- Closes one stator slot after winding and keeps the two coils in it apart; they can belong to different phases of a 220 V motor.
- Measured from the stator axis along the slot's middle line (x) and across it (y):
  - Film lips over the tooth tips: upper faces from x = 27.5 at y = ±3.9 to x = 27.0 at y = ±1.1.
  - Coil undersides: from x = 28.2 at y = ±3 to x = 28.8 near the middle.
  - Free lane between the coils: 1.9 mm wide, up to the film on the slot floor at x = 35.75.
- Film length: 58.8 mm. The wedge enters from one end, and varnish then fixes it.
- Winding heat, thermal class F. 240,000 a year.

Two gaps need filling, the mouth and the lane, and both keep the same section over the slot's length. One T profile fills them. It is extruded in PBT-GF30 and sawn to 58.8 mm, the length of the film.

The head rests on the sloping film lips. It is 6 mm wide, about 0.6 mm thick at its edges and 1.5 mm in the middle, following the coil undersides 0.3 mm below them. It cannot drop through the mouth, because the lips carry it. A head 0.3 mm thicker would have only 0.01 mm to the film and 0.01 mm to the wire, less than an extruded profile varies, so it could jam or scrape the enamel on its way in. Varnish fills the gap once the wedge is in.

The stem is 1.2 mm thick in a 1.9 mm lane. The 0.35 mm on each side lets it slide past wire that is never quite straight, and varnish fills it later. It ends at x = 35.5, 0.25 mm short of the film; a stem 0.2 mm longer would leave only 0.05 mm, and the wedge could also jam between the lips and the slot floor. The 0.25 mm is too narrow for the 0.6 mm wire to pass, so the coils are still parted over the slot's full depth. Performance at class F temperature is to be tested on wound stators.

The part in CadQuery (millimetres):

```python
"""Slot wedge."""

from math import cos, radians, sin, tan
import cadquery as cq

TEETH = 12
SHEET = 0.5
LAMINATIONS = 108
STACK_L = SHEET * LAMINATIONS
TOOTH_W = 6.5
TIP_ROOT = 27.3
TIP_SLOPE = 25
SLOT_MOUTH = 2
SLOT_FLOOR = 36
LINER_T, LINER_OUT, LINER_LIP = 0.25, 2.4, 2.8  # over 2.5 of creepage from wire to iron, at the stack's ends and under the wedge
COIL_FROM = 28
WEDGE_STEM = 1.2
WEDGE_EDGE = 0.9
HEAD_PLAY = 0.3                                 # to the wire above the head
STEM_PLAY = 0.25                                # to the film on the slot floor; too narrow for the wire to pass


def slope(angle):
    return tan(radians(angle))


def turn(point, angle):
    c, s = cos(radians(angle)), sin(radians(angle))
    return point[0] * c - point[1] * s, point[0] * s + point[1] * c


PITCH = 360 / TEETH


def slot_side():
    """One side of the slot that lies along x: the corners at its floor, at the tooth tip's root and at its mouth."""
    half, lean = TOOTH_W / 2, radians(PITCH / 2)
    floor, root = turn(((SLOT_FLOOR - half * sin(lean)) / cos(lean), half), -PITCH / 2), turn((TIP_ROOT, half), -PITCH / 2)
    mouth = (root[0] + (root[1] + SLOT_MOUTH / 2) * slope(TIP_SLOPE - PITCH / 2), -SLOT_MOUTH / 2)
    return floor, root, mouth


def wedge_corners():
    """A T: its head lies on the liner's lips and shuts the slot's mouth, its stem stands in the free lane between the coils."""
    _, root, mouth = (cq.Vector(p) for p in slot_side())
    along = (mouth - root).normalized()
    lifted = root + cq.Vector(along.y, -along.x) * (LINER_T + 0.01)
    edge, toe = lifted + along * WEDGE_EDGE, lifted + along * LINER_LIP
    under_coil = lambda y: ((COIL_FROM - HEAD_PLAY + y * sin(radians(PITCH / 2))) / cos(radians(PITCH / 2)), y)
    side = [(toe.x, toe.y), (edge.x, edge.y), under_coil(edge.y), under_coil(-WEDGE_STEM / 2), (SLOT_FLOOR - LINER_T - STEM_PLAY, -WEDGE_STEM / 2)]
    return side + [(x, -y) for x, y in reversed(side)]


wedge = cq.Workplane("XY").polyline(wedge_corners()).close().extrude(STACK_L + 2 * LINER_OUT)

result = wedge
```
